Each M10 tie rod of a 660 V resistor bank passes through a steel end plate and must stay insulated from it (2.5 kV test). Your part sits on the plate's inner face and centres the rod in the hole.

The plate is 1.9 mm thick with a 21 mm hole. A steel washer 24 mm across presses on your part, under a nut at 8 Nm. There is 8 mm of height for the part inside the plate.

On the outer face lies an insulating ring, 7 mm thick, with a bore of 14.5 mm that widens to 14.7 mm at the plate. Centre this ring too, but stop short of the steel washer on it, 8.9 mm from the plate's inner face.

We need at least 4 mm of surface path from plate to rod or washer, and more where the height allows, as dust settles there. The rod brings heat from the resistors. Make 8,000 a year.

The part has to insulate, carry a clamped nut and stand a hot rod. I mould it in phenolic, which does not soften with heat as a thermoplastic does.

The nut's 8 Nm gives 8 / (0.2 × 0.010) = 4 kN. A solid disc of 30 mm spreads that over 360 mm² of plate, or 11 MPa. It is 7 mm high and reaches 2.9 mm beyond the steel washer, so the surface path is 9.9 mm.

A 20.4 mm step centres the part in the hole. It is 1.6 mm deep, less than the plate, so the disc takes the clamp force.

Without a tube, only 5.5 mm of air would part the rod from the hole's edge, and dust could bridge it. The 14 mm tube closes that way and centres the outer ring. It ends 8 mm from the plate's inner face, 0.9 mm short of the steel washer.

All walls have 1° of draft. The bore widens from 10.4 mm to 10.9 mm at the tube's end, so its core draws out that way.

CAD program (CadQuery, mm):

```python
"""Insulating collar. Phenolic disc on the end plate's inner face at z = 0: its step lies in the plate's hole, and its tube lines the insulating ring beyond."""

import math

import cadquery as cq

COLLAR_D, COLLAR_H, DRAFT = 30, 7, 1
COLLAR_STEP_D = 20.4
COLLAR_STEP_H = 1.6
COLLAR_BORE = 10.4
COLLAR_TUBE_D = 14
COLLAR_TUBE_H = 8

slope = math.tan(math.radians(DRAFT))

# Half section, x = radius: the outside narrows away from z = 0, the bore widens downwards
result = (
    cq.Workplane("XZ")
    .polyline([
        (COLLAR_BORE / 2, COLLAR_H),
        (COLLAR_D / 2 - COLLAR_H * slope, COLLAR_H),
        (COLLAR_D / 2, 0),
        (COLLAR_STEP_D / 2, 0),
        (COLLAR_STEP_D / 2 - COLLAR_STEP_H * slope, -COLLAR_STEP_H),
        (COLLAR_TUBE_D / 2 - COLLAR_STEP_H * slope, -COLLAR_STEP_H),
        (COLLAR_TUBE_D / 2 - COLLAR_TUBE_H * slope, -COLLAR_TUBE_H),
        (COLLAR_BORE / 2 + (COLLAR_H + COLLAR_TUBE_H) * slope, -COLLAR_TUBE_H),
    ])
    .close()
    .revolve(360, (0, 0), (0, 1))
)
```
